At the stern of a model airboat two air rudders stand upright just behind the hull. I need the part that carries their lower pivots.

Datum: centreline x 0, transom y 0, aft positive, in mm. The part lies on the flat cockpit floor, which ends at the transom. Two 2.2 mm screws hold it at (±18.5, −9.5); they also pull the deck down on the hull. The rudders turn on 2 mm stainless pins at (±36.5, 9), and their 4.4 mm stocks rest on the part's upper face. The pins reach on below it, into free air.

If the steering servo stalls, the starboard pin pushes sideways with 16 N. The rudders swing 28° each way. Splashed constantly, 0 to 45 °C. The boats number 3,000 a year, with one of these on each.

Both pivots and both screws lie in one plane, so a flat plate does the job: phenolic laminate, 2 mm thick, drilled and routed. It doesn't rust, and a mould would gain nothing.

The plate is a chevron. Its middle sits on the floor round the two screws, and an arm runs out and aft to each pivot. Between the arms the edge is cut back close to the transom. Over all it is 81 × 26 mm.

The pin holes are reamed to 2.1 mm, which leaves the 2 mm pins free to turn. At 16 N the pressure in a hole is 16 / (2 × 2) = 4 MPa, low for the laminate. The arm's rounded end keeps about 3 mm of material beyond the hole.

The model, in CadQuery:

```python
"""Transom plate."""

import cadquery as cq

TAP_CLEAR = 2.6
RUDDER_X = 36.5
RUDDER_Y = 9
PIN_BORE = 2.1
TRANSOM_T, TRANSOM_TIP_R, TRANSOM_FORE, TRANSOM_HALF, TRANSOM_SCREW = 2, 4, -13, 22, (18.5, -9.5)
SIDES = (-1, 1)


def rounded_plate(corners, thickness):
    """A plate through corners (x, y, radius); a corner with no radius stays sharp."""
    body = cq.Workplane("XY").polyline([c[:2] for c in corners]).close().extrude(thickness)
    for x, y, *radius in corners:
        if radius and radius[0] > 0:
            corner = cq.selectors.NearestToPointSelector((x, y, thickness / 2))
            body = body.edges("|Z").edges(corner).fillet(radius[0])
    return body


def mirrored(half):
    """The corners of one side, followed by those of the other."""
    return half + [(-x, *rest) for x, *rest in half[::-1] if x]


TRANSOM_SCREWS = [(side * TRANSOM_SCREW[0], TRANSOM_SCREW[1]) for side in SIDES]


def transom_outline():
    """The chevron that carries the lower rudder pins; counter-clockwise."""
    x, y, r = RUDDER_X + TRANSOM_TIP_R, RUDDER_Y + TRANSOM_TIP_R, TRANSOM_TIP_R - 0.5
    return mirrored([(TRANSOM_HALF, TRANSOM_FORE, 4), (x, RUDDER_Y - 3, r), (x, y, r), (RUDDER_X - 3, y, r), (TRANSOM_HALF - 5, 1, 8)])


result = (
    rounded_plate(transom_outline(), TRANSOM_T)
    .faces(">Z")
    .workplane(origin=(0, 0, 0))
    .pushPoints(TRANSOM_SCREWS)
    .hole(TAP_CLEAR)
    .faces(">Z")
    .workplane(origin=(0, 0, 0))
    .pushPoints([(side * RUDDER_X, RUDDER_Y) for side in SIDES])
    .hole(PIN_BORE)
)
```
